A soldering iron's stainless barrel ends in a five-pin M12 inlet, and this piece is the inlet's shell. It also clamps the inlet's plastic insert down into the barrel. Datum: the upper face of the insert's flange, which is 10.8 mm across. The barrel's top is at 4.3 mm, with an M12 × 1 thread inside, 9 mm deep. The insert's body, 8.2 mm across, rises to 6 mm, and its pins to 12.5 mm.

The controller's cordset has an 8.1 mm socket, an O-ring and an M12 × 1 coupling nut, 15 mm across, that goes 7.2 mm onto the shell. The O-ring must seat before that nut bottoms. The stack under the flange can vary by 0.4 mm. Someone may pull the cable sideways with 50 N, 30 mm above the shell's root. It is fitted by hand on the bench, 400 times a year. Threadlocker on its lower thread keeps it in the barrel when the coupling nut is undone.

Both ends need an M12 × 1 outside thread, with one 8.3 mm bore for the insert and the cordset's socket. Brass C360 turns easily and doesn't gall in the stainless barrel.

The lower spigot is 5 mm long and presses on the insert's flange. That leaves 0.7 mm between shoulder and barrel, more than the 0.4 mm by which the stack varies, so the flange is always clamped. A knurled band, 15 mm across and 2 mm high, gives the fingers a grip.

The nose above it is 8 mm long. The coupling nut goes on 7.2 mm, so the O-ring seats on the nose's end face while 0.8 mm is still free at the band. Each thread ends in a relief 1.5 mm wide and 10.6 mm across. The wall there is 1.15 mm, and the sideways pull gives 50 N × 30 mm / 73 mm³ = 21 MPa.

CAD program (FreeCAD, mm):

```python
"""Rear collar. z = 0 is the underside of its knurled band, 5 mm above the upper face of the insert's flange."""

from math import pi

import FreeCAD as App
import Part
from FreeCAD import Vector

BREAK = 0.3  # broken edges and small lead-ins
KNURL_PITCH, KNURL_GROOVE = 1, 0.3  # straight knurl, DIN 82 RAA 1, on the band
COLLAR_D = 15
COLLAR_BAND = 2
PLUG_D, PLUG_PITCH, PLUG_L = 12, 1, 8  # the nose, M12 x 1 outside, stands so high that its end face seats on the cordset's O-ring before the nut meets the band
COLLAR_H, COLLAR_RELIEF = COLLAR_BAND + PLUG_L, 1.5 * PLUG_PITCH  # a relief on each side of the band
PLUG_BORE = 8.3
SPIGOT_L = 5
O = Vector(0, 0, 0)
X = Vector(1, 0, 0)
Z = Vector(0, 0, 1)


def section(*points):
    """The half section of a round piece, from diameters and heights."""
    corners = [Vector(d / 2, 0, z) for d, z in points]
    return Part.Face(Part.makePolygon(corners + corners[:1]))


def round_tool(*points):
    return section(*points).revolve(O, Z, 360)


def bore(d, depth, lead=BREAK):
    """A flat-ended hole down from z = 0, with a lead-in."""
    return round_tool((0, 0), (d + 2 * lead, 0), (d, -lead), (d, -depth), (0, -depth))


def knurl(d, low, high):
    """The grooves of a straight knurl on that diameter, between two heights."""
    count = round(pi * d / KNURL_PITCH)
    groove = Part.makeBox(KNURL_GROOVE, KNURL_GROOVE, high - low, Vector(-KNURL_GROOVE / 2, -KNURL_GROOVE / 2, low))
    groove = groove.rotated(O, Z, 45).translated(Vector(d / 2, 0, 0))
    return [groove.rotated(O, Z, i * 360 / count) for i in range(count)]


def relief(d, pitch):
    """Diameter of the relief behind a male thread."""
    return round(d - 1.4 * pitch, 1)


def collar_spigot():
    """Diameters and heights of the collar's spigot, from its end up to the band."""
    root = relief(PLUG_D, PLUG_PITCH)
    return [(root, -SPIGOT_L), (PLUG_D, (PLUG_D - root) / 2 - SPIGOT_L), (PLUG_D, 0)]


def collar_nose():
    """Diameters and heights of the collar's nose and band, from its mouth down."""
    root = relief(PLUG_D, PLUG_PITCH)
    return [(root, COLLAR_H), (PLUG_D, COLLAR_H - (PLUG_D - root) / 2), (PLUG_D, COLLAR_BAND), (COLLAR_D - 2 * BREAK, COLLAR_BAND), (COLLAR_D, COLLAR_BAND - BREAK), (COLLAR_D, 0)]


root = relief(PLUG_D, PLUG_PITCH)
collar = round_tool((0, -SPIGOT_L), *collar_spigot(), *reversed(collar_nose()), (0, COLLAR_H))
for z in (-COLLAR_RELIEF, COLLAR_BAND):
    collar = collar.cut(round_tool((root, z), (COLLAR_D, z), (COLLAR_D, z + COLLAR_RELIEF), (root, z + COLLAR_RELIEF)))
hole = bore(PLUG_BORE, COLLAR_H)
collar = collar.cut(hole.translated(Vector(0, 0, COLLAR_H)))
collar = collar.cut(hole.rotated(O, X, 180).translated(Vector(0, 0, -SPIGOT_L)))
collar = collar.cut(knurl(COLLAR_D, 0, COLLAR_BAND))

result = collar.removeSplitter()
Part.show(result)
```
